A control box stands on the flat top of a cast cart base, and its foot should be framed by an even visible rim of at least 5 mm. The box measures 224 x 170 mm over its side panels; the front cover and the back panel lie outside on these and add 1.2 mm each, which makes it 172.4 mm deep. It is centred on a round pillar pad that is 168 mm across where it leaves the base. Four M5 screws pass through the box's feet into the base, at 98 mm to each side of the centre and 50 mm to the front and back. The base is flat only within 150 mm of the centre, then slopes away. The frame is clamped under the box, carries nothing else and gets wiped with disinfectant. We build 50 carts a year.

The base supports this piece all over, so a flat plate is enough: 1.2 mm steel sheet, laser cut and powder coated. Nothing needs bending.

The plate is 236 x 184.4 mm, which gives a rim of 6 mm all round. Sized from the side panels alone it would be 182 mm deep, and the rim only 4.8 mm at the front cover and the back panel, which is uneven and 0.2 mm too little. With corners of 8 mm radius the plate reaches 147 mm from the centre and stays on the flat. A 10 mm rim with the same corners would reach 152 mm and hang over the slope.

The middle hole is 172 mm, which clears the pad by 2 mm all round. It leaves only 6.2 mm of sheet at the middle of the long sides; that is weak in the hand, but sound once the plate lies clamped. Four 6 mm holes give the M5 screws 0.5 mm of play to each side.

The part in FreeCAD (millimetres):

```python
"""Box plinth."""

import FreeCAD as App
import Part
from FreeCAD import Vector

PAD_D = 162
SHEET = 1.2
BOX_W = 224
BOX_DEPTH = 170
PLINTH_RIM = 6
FOOT_SCREWS = [(98, -50), (98, 50)]


def rounded_box(x, y, z, radius):
    """A box centred on the z axis, standing on z = 0, with its upright edges rounded."""
    box = Part.makeBox(x, y, z, Vector(-x / 2, -y / 2, 0))
    upright = [e for e in box.Edges if abs(e.CenterOfMass.z - z / 2) < 1e-6]
    return box.makeFillet(radius, upright)


# the front cover and the back panel each add a sheet to the box's depth
plinth = rounded_box(BOX_W + 2 * PLINTH_RIM, BOX_DEPTH + 2 * SHEET + 2 * PLINTH_RIM, SHEET, 8)

holes = [Part.makeCylinder((PAD_D + 10) / 2, SHEET)]
holes += [Part.makeCylinder(6 / 2, SHEET, Vector(s * x, y, 0)) for x, y in FOOT_SCREWS for s in (1, -1)]
plinth = plinth.cut(holes)

result = plinth
Part.show(result)
```
